A small combat robot needs a wall round the outside of each wheel. Datum: the floor under the axle, at the robot's middle; x fore and aft, y outward, z up.

- Wheel: 65 mm diameter, axis at z 32.5, from y 65.5 to 80.5.
- The body's flanks end at y 74. From them two lugs reach out to y 84.7, at x 35.3 to 43 on either side and z 23.3 to 40. Their outer corners follow a 12 mm radius; on the wheel's side they widen along a 9 mm radius, to x 32.5 at the tip. Each has a vertical 3.4 mm hole at x ±39, y 78.
- Room: out to y 100, z 10 to 50.
- A 200 N shove, inward at mid-length, must not reach the tyre.
- A weapon may break the part. It is then changed from above with hand tools, with no loose nut to hold.
- Six a year.

The part may break but must not jam the wheel, so it is a plain U that comes off with two screws. At six a year it is powder printed in PA12, which also gives the nut slots without tooling.

The side wall is 5.5 mm thick and 33 mm high. As a beam on its screws it sees 200 × 78 / 4 / 166 = 23 MPa and bends about 2.5 mm; the tyre is 4.5 mm away. The inner corners come within about 2 mm of the tyre, but they sit beside the lugs and hardly move.

Each end forks over its lug, with 7 mm above and 9 mm below, so the lug carries the shove and the screw only holds the guard on. The fork is 17 mm high on a 16.7 mm lug. M3 heads sink 3 mm into the top. Square nuts slide in from the ends, and small ribs grip them by 0.15 mm, so they stay in when the screw is out.

The part in build123d (millimetres):

```python
"""Wheel guard. z = 0 is its underside, 14 mm above the floor."""

import math
from build123d import *

DECK = 47
PRINT_GAP = 0.3
M3_HOLE = 3.4
GUARD_X, GUARD_Y, GUARD_R = 43, 90.5, 12
POCKET_X, POCKET_Y, GUARD_INNER_R = 35.3, 85, 9
EAR_Y, GUARD_Z, LUG_X, LUG_Z = 74, 14, 32.5, (23, 40)
GUARD_SCREW_X, GUARD_SCREW_Y = 39, 78
GUARD_EDGE_R = (1.2, 0.6)  # below, above
SQUARE_NUT, SQUARE_NUT_H, SQUARE_NUT_Z = 5.5, 2.4, 17
CRUSH_D, CRUSH = 1.2, 0.15  # ribs along the floor and both flanks of its slot grip the nut, and keep it in
GUARD_SCREW_Z = DECK - 3
ON_FACE = (Align.CENTER, Align.CENTER, Align.MIN)


def at(places, z, flipped=False):
    return [Location((x, y, z), (180 * flipped, 0, 0)) for x, y in places]


GUARD_SCREWS = [(sx * GUARD_SCREW_X, sy * GUARD_SCREW_Y) for sy in (1, -1) for sx in (1, -1)]


def guard_outline(start, end):
    """The right guard's U in plan, between two distances from the middle."""
    with BuildSketch() as outline:
        RectangleRounded(2 * GUARD_X, 2 * GUARD_Y, GUARD_R)
        RectangleRounded(2 * POCKET_X, 2 * POCKET_Y, GUARD_INNER_R, mode=Mode.SUBTRACT)
        with Locations((0, start)):
            Rectangle(3 * GUARD_X, end - start, align=(Align.CENTER, Align.MIN), mode=Mode.INTERSECT)
    return outline.sketch


height, slot_z = DECK - GUARD_Z, SQUARE_NUT_Z - GUARD_Z - PRINT_GAP
with BuildPart() as guard:
    with BuildSketch():
        RectangleRounded(2 * GUARD_X, 2 * GUARD_Y, GUARD_R)
    extrude(amount=height)
    for end, radius in zip((0, -1), GUARD_EDGE_R):
        fillet(guard.edges().group_by(Axis.Z)[end], radius)
    extrude(guard_outline(EAR_Y + PRINT_GAP, GUARD_Y + 1), height, dir=(0, 0, 1), mode=Mode.INTERSECT)
    with Locations(*at([(GUARD_X, POCKET_Y), (-GUARD_X, POCKET_Y)], LUG_Z[0] - GUARD_Z)):
        Box(2 * (GUARD_X - LUG_X + PRINT_GAP), POCKET_Y, LUG_Z[1] - LUG_Z[0], align=(Align.CENTER, Align.MAX, Align.MIN), mode=Mode.SUBTRACT)
    with Locations(*at(GUARD_SCREWS[:2], height)):
        CounterBoreHole(M3_HOLE / 2, 5.8 / 2, DECK - GUARD_SCREW_Z)
    for x, y in GUARD_SCREWS[:2]:
        with Locations((x + math.copysign(SQUARE_NUT / 2, x), y, slot_z)):
            Box(2 * SQUARE_NUT + PRINT_GAP, SQUARE_NUT + PRINT_GAP, SQUARE_NUT_H + PRINT_GAP, align=ON_FACE, mode=Mode.SUBTRACT)
        with Locations((x, y, slot_z + PRINT_GAP + CRUSH - CRUSH_D / 2)), GridLocations(0, M3_HOLE + CRUSH_D, 1, 2):
            Cylinder(CRUSH_D / 2, SQUARE_NUT - 1, rotation=(0, 90, 0))
        with Locations((x, y, slot_z + PRINT_GAP + SQUARE_NUT_H / 2)), GridLocations(0, SQUARE_NUT + CRUSH_D - 2 * CRUSH, 1, 2):
            Cylinder(CRUSH_D / 2, SQUARE_NUT - 1, rotation=(0, 90, 0))

result = guard.part
```
